We need 480 of these a year, eight to a tracked robot. Each holds the upper eye of one suspension damper out from the hull, over the middle of the track.

Measure outward from the hull's outer face. The wall behind it is 8 mm thick, with an 11 mm hole on the stud's axis, reached from inside. The damper eye has a 10 mm bore and is 13.6 mm wide, centred at 102 mm. It must swing freely. Outside it, from 109 to 115 mm, stands a fixed steel plate with a 10.3 mm hole, which supports the stud's outer end and should be held to it.

At full bump the spring pushes the eye with 1.3 kN, square to the stud. Mud, water and stones get everywhere here.

The eye sits 102 mm from the wall, so a stud held only at its root would pry hard on its screw. I therefore carry it right through the outer plate.

The body is 22 mm thick and 95 mm long. It then steps down to a 9.95 mm journal, 20 mm long, which passes through the eye and ends flush with the plate. The shoulder leaves the eye 0.2 mm of play on each side.

The plate is only 10 mm from the eye's middle and takes about 1.2 kN. That bends the journal with 12 N m. An M6 thread starts there, which leaves a section modulus of 84 mm³ and a stress of about 143 MPa. C45 bears that well.

An M10 thread, 22 mm deep, takes the screw from inside the hull. The M6 thread in the tip takes a button screw, which needs a washer under its 10.5 mm head to hold the plate. Everything is round and on one axis, so it is lathe work from bright bar, blackened afterwards.

CAD program (CadQuery, mm):

```python
"""Damper stud. z runs outward from the robot's middle; the hull's outer face, the brief's datum, is at z = 218."""

import cadquery as cq

EDGE = 0.5  # lead-in on turned edges
HULL_X = 218
TRACK_X = 320
POST_L = 109
EAR_T = 6
STUD_D = 22

shoulder = TRACK_X - 7
end = HULL_X + POST_L + EAR_T

stud = (
    cq.Workplane("XY", origin=(0, 0, HULL_X))
    .circle(STUD_D / 2)
    .extrude(shoulder - HULL_X)
    .faces("<Z or >Z")
    .edges()
    .chamfer(EDGE)
    .faces(">Z")
    .workplane()
    .circle(9.95 / 2)
    .extrude(end - shoulder)
    .faces(">Z")
    .edges()
    .chamfer(EDGE)
)
stud = stud.faces("<Z").workplane().hole(10, 22)
stud = stud.faces(">Z").workplane().hole(6, EAR_T + 7)

result = stud
```
